One rod crosses a tracked robot and carries the free wheel of each track at its ends. Screws pull it backward to tighten the belts. Distances are from the machine's middle, the same on both sides.

- Frame plates from 232 to 236, with level slots that can be up to 30 mm high. The rod slides in them.
- Tension screws, M8, level and square to the rod, at 254.
- Wheel bearings, 20 mm bore: 291 to 303 and 319 to 331, with a spacer between. They push against the rod on the inside, and a washer and M8 screw clamp them from the end.
- Belt pull: 700 N forward at 315, each side.
- The wheel may toe in by 0.25 degrees at most, or the belt climbs.
- Rain, wash water, grit. 120 a year.

Toe-in decides the diameter. The pull acts 61 mm outside the tension screw, so the whole length between the screws bends with 700 × 61 = 42.7 N m. At 25 mm the slope at the screw is 42,700 × 508 / (2 × 205,000 × 19,175) = 0.16 degrees, and the overhang adds 0.02. A plain 20 mm rod would be 2.4 times as flexible, about 0.43 degrees, and fail.

The step from 25 down to 20 mm also makes the shoulder at 291 for the bearings. The journals end at 330.5, half a millimetre short of the bearing stack, so the end washer clamps the rings and not the rod. The end threads are 18 mm deep.

The tension screws thread straight into cross holes. At that hole the stress is about 61 N/mm². I turn it from martensitic stainless bar, bought tempered to 600 N/mm² yield, so the threads wear well and need no plating.

The model, in OpenSCAD:

```openscad
// Idler axle.

$fn = 96;

PITCH = 1.25;  // M8
TAP_DRILL = 6.8;
SLIP = 0.02;
TRACK_W = 100;
TRACK_Y = 315;
DISH_DEPTH = 29;
WEB_OUT = TRACK_W - DISH_DEPTH;  // from the wheel's inner face
IDLER_WEB = 45;
IDLER_SPREAD = 28;
IDLER_AXLE_D = 25;
TENSION_Y = 254;

IDLER_SEATS = [WEB_OUT - IDLER_WEB, WEB_OUT - IDLER_WEB + IDLER_SPREAD];  // two 6004: the outer one locates the wheel, the inner one has end room
WHEEL_Y = TRACK_Y - TRACK_W / 2;
IDLER_SHOULDER = WHEEL_Y + IDLER_SEATS[0];
IDLER_STACK = IDLER_SPREAD + 12;
IDLER_END = IDLER_SHOULDER + IDLER_STACK - 0.5;
END_THREAD = 18;

edge = 0.5;  // lead-in on every edge that stands out
eps = 0.01;

// A cylinder along z from its low end, with a lead-in at both ends.
module rod(d, start, end) {
    r = d / 2;
    rotate_extrude()
        polygon([
            [0, start], [r - edge, start], [r, start + edge],
            [r, end - edge], [r - edge, end], [0, end]
        ]);
}

// A drilled hole with its 118 degree point, down -z.
module blind_hole(d, depth) {
    rotate_extrude()
        polygon([[0, -depth - 0.3 * d], [d / 2, -depth], [d / 2, eps], [0, eps]]);
}

// A blind thread, drilled three pitches deeper.
module tapped(d, depth) {
    blind_hole(TAP_DRILL, depth + 3 * PITCH);
    translate([0, 0, -depth])
        cylinder(d = d, h = depth + eps);
}

difference() {
    union() {
        rod(20 - SLIP, -IDLER_END, IDLER_END);
        rod(IDLER_AXLE_D, -IDLER_SHOULDER, IDLER_SHOULDER);
    }

    for (side = [0, 1])
        mirror([0, 0, side]) {
            translate([0, 0, IDLER_END])
                tapped(8, END_THREAD);

            // M8 for the tension screws
            translate([0, 0, TENSION_Y])
                rotate([0, 90, 0])
                    cylinder(d = 8, h = 2 * IDLER_AXLE_D, center = true);
        }
}
```
